- Job: the pivot of two crossing shear blades. It also sets how firmly their edges wipe, and must keep that setting for 30,000 cuts.
- Datum: the cutting plane between the blades.
- Front blade: turns freely on this part; 8.6 mm bore, outer face 7.3 mm above the plane.
- Back blade: must not turn on it. Bore 8.6 mm to 3 mm below the plane, then tapped 5/16-24 UNF to its outer face at 7.3 mm.
- A thin lock nut, 6.7 mm high, sits against the back blade.
- Load: up to 9.9 kN across the axis, passed from blade to blade near the plane.
- Room: 14 mm above the plane, 18 mm below.
- The user adjusts it with ordinary spanners, outdoors.
- Quantity: 300,000 a year.

At this volume the bolt is cold headed from 23MnB4 wire, its hexagon trimmed and its thread rolled, then hardened to grade 8 strength and zinc plated. Six raised dashes on the head mark the grade.

The front blade needs a smooth bearing, so the shank starts as a 10.1 mm journal, 0.1 mm under a 10.2 mm bore. It is 8.3 mm long and so reaches 1 mm past the cutting plane; the front blade never rides on thread. A 1.1 mm neck follows, and the thread starts 0.9 mm before the tapped part, which leaves that much for drawing the blades together.

The thread is 3/8-24 UNF. Its root is 8.23 mm across, and 9.9 kN shears it at about 186 MPa. Bending comes on top, hence the high grade. With 0.1 mm of play the journal cannot be relied on to bear in the back blade, so the load acts 3 mm from the first engaged thread: 29.7 N·m, or about 540 MPa at the root, against a yield of about 900 MPa. The 5/16-24 thread that the back blade is tapped for has a root of only 6.64 mm, which the same load bends to about 1,030 MPa, so it would yield.

The neighbours must therefore grow with the bolt. The blades' designer is asked for 10.2 mm bores in both blades, a 3/8-24 UNF tapping in the back one, still from 3 mm below the plane, and pads at least 12.8 mm across under the head and the nut. Purchasing is asked for a thin 3/8-24 lock nut, at most 8.3 mm high.

At 24 mm long, the bolt passes through the nut by at least 1.1 mm and ends 16.7 mm below the plane. The head is 12.7 mm across flats, for a 1/2 inch spanner, and 4 mm high.

The model, in CadQuery:

```python
"""Blade bolt. z = 0 is the head's underside, 7.3 mm above the cutting plane; the shank runs toward -z."""

from math import cos, radians, tan
import cadquery as cq

BOSS_T = 7
SEAT_Z = BOSS_T + 0.3
BOLT_AF, BOLT_HEAD_H, CROWN_IN = 12.7, 4, 0.3
DASH_AT, DASH_FROM, DASH_L, DASH_W, DASH_H = 3.2, 36, 2.2, 0.9, 0.3
BOLT_D = 9.53  # 3/8-24 UNF; the root of a 5/16 thread would yield in bending
BOLT_PITCH = 25.4 / 24
BOLT_L = 24
JOURNAL_D = 10.1  # for 10.2 bores
JOURNAL_L = SEAT_Z + 1
RUN_OUT = 1.1
BOLT_THREAD_L, BOLT_BLANK = BOLT_L - JOURNAL_L - RUN_OUT, BOLT_D - 0.65 * BOLT_PITCH


def slope(angle):
    return tan(radians(angle))


def hexagon(flats, height):
    crown = (
        cq.Workplane("XZ")
        .polyline([
            (0, 0),
            (flats, 0),
            (flats, height - (flats / 2 + CROWN_IN) * slope(30)),
            (flats / 2 - CROWN_IN, height),
            (0, height),
        ])
        .close()
        .revolve(360, (0, 0, 0), (0, 1, 0))
    )
    return cq.Workplane("XY").polygon(6, flats / cos(radians(30))).extrude(height).intersect(crown)


def grade_dashes():
    """The six that mark grade 8."""
    return (
        cq.Workplane("XY", origin=(0, 0, BOLT_HEAD_H))
        .polarArray(DASH_AT, DASH_FROM, 360, 6)
        .slot2D(DASH_L, DASH_W)
        .extrude(DASH_H)
    )


journal = cq.Workplane("XY").circle(JOURNAL_D / 2).extrude(-JOURNAL_L)
blank = cq.Workplane("XY").circle(BOLT_BLANK / 2).extrude(-(JOURNAL_L + RUN_OUT))
thread = (
    cq.Workplane("XY", origin=(0, 0, -BOLT_L))
    .circle(BOLT_D / 2)
    .extrude(BOLT_THREAD_L)
    .faces("<Z")
    .edges()
    .chamfer(0.6)
)

result = (
    hexagon(BOLT_AF, BOLT_HEAD_H)
    .union(journal)
    .union(blank)
    .union(thread)
    .union(grade_dashes())
)
```
